A battery of 150 g lies flat in a rover's hull and must not lift when the vehicle hits a bump of 10 g. Design the bar that holds it down.

Datum: the vehicle's centreline, at the top of the two posts beside the pack. The posts have M3 threads at 32.5 mm either side. The pack's top is 4.4 mm below the datum. Two foam pads, 14 mm along the vehicle and 10 across, stick to the bar's underside at 13 mm either side and press on the pack.

The hull's side walls are 71 mm apart inside at the posts, and bend inward from 5 mm behind the screws' centres. From 6 mm ahead of those centres a column stands against each wall, up to the body above, and reaches in to 28.5 mm from the centreline. The floor of the body above is 6 mm over the datum, and the M3 pan heads, 2.4 mm high, must fit below it too. The bar goes in from above and stays in when the pack is changed. It is dry and stays below about 45 °C. Fifty a year.

At 10 g the pack pushes up with 0.15 × 99 = 15 N, shared by the two pads. That is a light bending load on a short bar, so printed PETG will do. It is printed flat and solid, so that it bends along its layers and not across them.

The bar is 3 mm thick. With the 2.4 mm screw heads that makes 5.4 mm of the 6 available. Between the pads the bending is 7.5 N × 19.5 mm = 146 N·mm. On a section 14 x 3 mm that gives 146 / 21 = 7 MPa, before the squeeze of the foam.

The middle 50 mm is 14 mm wide, to back the full length of the pads. The ends narrow to 10 mm: that leaves 1 mm to the columns ahead, and stops where the walls begin to bend inward behind. At 14 mm they would strike both. At 70.4 mm overall, the bar drops between the walls with 0.3 mm at each end. Two 3.4 mm holes take the screws.

The part in CadQuery (millimetres):

```python
"""Battery strap."""

import cadquery as cq

M3_CLEAR = 3.4
WALL = 2
LOWER_Y = 37.5
TIER_SCREW_Y = 32.5
STRAP_W = 10
STRAP_T = 3
STRAP_SEAT_L = 50
PAD_L = 14


def pair(x, y):
    return [(x, y), (x, -y)]


pad = (
    cq.Workplane("XY")
    .box(PAD_L, STRAP_SEAT_L, STRAP_T, centered=(True, True, False))
    .edges("|Z")
    .fillet(1.5)
)

strap = (
    cq.Workplane("XY")
    .box(STRAP_W, 2 * (LOWER_Y - WALL) - 0.6, STRAP_T, centered=(True, True, False))
    .edges("|Z")
    .fillet(1.5)
    .union(pad)
    .faces(">Z")
    .workplane(origin=(0, 0, STRAP_T))
    .pushPoints(pair(0, TIER_SCREW_Y))
    .hole(M3_CLEAR)
)

result = strap
```
